Inside a robot joint we need a part that carries the motor shaft's front bearing and stops the stator. Datum is the rear face of the fixed gear ring, with distances rearward.

- Housing bore: 60.03 mm.
- Gear ring: 60 mm outside, 6.5 mm thick. Eight M3 x 16 cap screws on a 54 mm circle clamp it into the housing, and must clamp your part too. The joint peaks at 54 N m.
- Turning gear parts reach the datum inside 43 mm diameter; keep clear of them.
- Ball bearing 15 x 24 x 5, its front face at 1.5 mm, bonded in.
- Stator: 60 mm outside, starts at 12 mm. Its windings, 45.6 to 56.4 mm in diameter, stand 4.5 mm toward you.

The axial preload is 25 N. The shaft must run true to the housing. We build 240 a year.

The bearing must run true to the housing, so its seat and the 60.01 mm outside are turned in one chucking from 6061 bar. An outside of 59.96 mm would have 0.07 mm of play in the 60.03 mm bore, so the part could sit 0.035 mm off centre, and the shaft wouldn't run true. The outside is therefore held to 60.01 mm, +0/-0.01, which lets it sit at most 0.015 mm off. The seat is 24.02 mm, which leaves a little room for the bond, and a 1 mm lip stops the bearing.

Only a ring outside 46 mm touches the gear. Inside it the face is 0.5 mm lower and clears the turning parts. A rim about 1.6 mm thick runs back to 12 mm and meets the stator's edge. Its 56.8 mm bore passes round the windings, and the web ends 1 mm short of them.

The eight screws clamp through 3 mm of metal, which leaves 6.5 mm of thread beyond the gear ring. Their heads sit in 8 mm notches that break out through the rim, because a closed counterbore doesn't fit between the 54 mm circle and the outside.

The part in CadQuery (millimetres):

```python
"""Front shield 17. The datum, the gear ring's rear face, lies at z = -46.4, and rearward is -z."""

import math
import cadquery as cq

PILOT_OVER = 0.01  # the outside is 60.01 +0/-0.01, and centres the shield in the housing's 60.03 bore
SEAT_PLAY = 0.02

ball = (15, 24, 5)
washer_t = 3
spline_n, spline_m = 8, 3
bore = 60
roller = (30, 55, 10)
pitch_d = 43.18
spline_w, spline_pcd = 6.5, 54
cup_l = 21.4
rim_t = 1.8
shield_t, notch = 12, 8
CLEAR = {2: 2.4, 2.5: 2.9, 3: 3.4, 4: 4.5, 5: 5.5, 6: 6.6, 8: 9, 10: 11}

# Heights run along the joint's axis, from the bearing cap's face at 0 back into the link.
bearing_z = -5.5
washer_z = bearing_z - roller[2]
cup_z = washer_z - washer_t
spline_z = cup_z - cup_l
shield_z = spline_z - spline_w
stack_z = shield_z - shield_t
waist = math.ceil(pitch_d + 2)


def make_front_shield():
    """Lies on the circular spline, holds the front rotor bearing, and stops the stator with its rim."""
    seat, rim = shield_z - 1.5, bore - 2 * rim_t + 0.4
    floor, fit = seat - ball[2], ball[1] + SEAT_PLAY
    outside, shoulder = bore + PILOT_OVER, ball[1] - 2.4

    shield = (
        cq.Workplane("XZ")
        .polyline([
            (waist / 2, shield_z),
            (outside / 2 - 0.4, shield_z),
            (outside / 2, shield_z - 0.4),
            (outside / 2, stack_z),
            (rim / 2, stack_z),
            (rim / 2, floor),
            (fit / 2 + 0.3, floor),
            (fit / 2, floor + 0.3),
            (fit / 2, seat),
            (shoulder / 2, seat),
            (shoulder / 2, shield_z - 0.5),
            (waist / 2, shield_z - 0.5),
        ])
        .close()
        .revolve(360, (0, 0), (0, 1))
    )

    screws = cq.Workplane("XY", origin=(0, 0, stack_z)).polarArray(spline_pcd / 2, 0, 360, spline_n)
    notches = screws.circle(notch / 2).extrude(shield_t - spline_m, combine=False)
    holes = screws.circle(CLEAR[spline_m] / 2).extrude(shield_t, combine=False)
    return shield.cut(notches).cut(holes)


result = make_front_shield()
```
